- Job: the bottom of a small counterbalanced crane's chassis. It ties the two side sills together and carries ballast and batteries.
- Datum: front axle line; distances run rearward, on the machine's centre line.
- Sills: 50 mm wide, standing on the plate, inner faces 680 mm apart, outer faces 780 mm apart.
- Front bulkhead: rear face at 160 mm. Mast feet: from 744 to 838 mm.
- Ballast: 284 kg, 668 mm wide, standing from 544 to 744 mm. Allow double weight for bumps.
- Two 40 kg batteries centred at 410 mm. A rail on the floor in front of them ends at 285.5 mm.
- The charger hangs on the bulkhead and reaches back to 259 mm. It and the batteries need air from below.
- Wet building sites; water must not stand inside.
- 40 a year.

The ballast decides the thickness. If the floor alone carries 284 kg across the 680 mm between sills, the moment is 2,786 N × 680 / 8 = 237 N·m. A 200 mm strip of 10 mm plate sees 71 MPa, or 142 with bumps. At 6 mm that becomes 395 MPa, past the yield of S355.

It is one flat laser-cut plate, 680 × 752 mm. Being narrower than the sills' outer faces, it leaves a 14 mm step under each for a fillet weld.

Six 70 × 10 slots let in air between batteries and charger. The battery rail covers the rear 30 mm of each, leaving about 40 mm open. Four 6.6 mm holes near the corners hold the plate down in the jig while the chassis is welded, and drain it afterwards.

CAD program (CadQuery, mm):

```python
"""Floor plate."""

import cadquery as cq


def corners(x, y, centre=(0, 0)): return [(centre[0] + i * x, centre[1] + j * y) for i in (-1, 1) for j in (-1, 1)]


CLEAR = {3: 3.4, 4: 4.5, 5: 5.5, 6: 6.6, 8: 9, 10: 11, 12: 13.5, 16: 17.5, 20: 20.5}
FLOOR_T = 10
FLOOR_REAR = -840
FLOOR_HALF = 376
FLOOR_JIG_HOLES = corners(255, 310, (-500, 0))  # they also drain the floor
BULKHEAD_X = -160
VENTS, VENT = [(-280, y) for y in (-275, -225, -175, 175, 225, 275)], (70, 10)


def make_floor_plate():
    return (
        cq.Workplane("XY", origin=(FLOOR_REAR, 0, 0))
        .box(BULKHEAD_X - FLOOR_REAR, 2 * FLOOR_HALF, FLOOR_T, centered=(False, True, False))
        .edges("|Z")
        .fillet(3)
        .faces(">Z")
        .workplane(origin=(0, 0, 0))
        # air for batteries and charger; it leaves between the mast's cheeks
        .pushPoints(VENTS)
        .slot2D(*VENT)
        .cutThruAll()
        .pushPoints(FLOOR_JIG_HOLES)
        .hole(CLEAR[6])
    )


result = make_floor_plate()
```
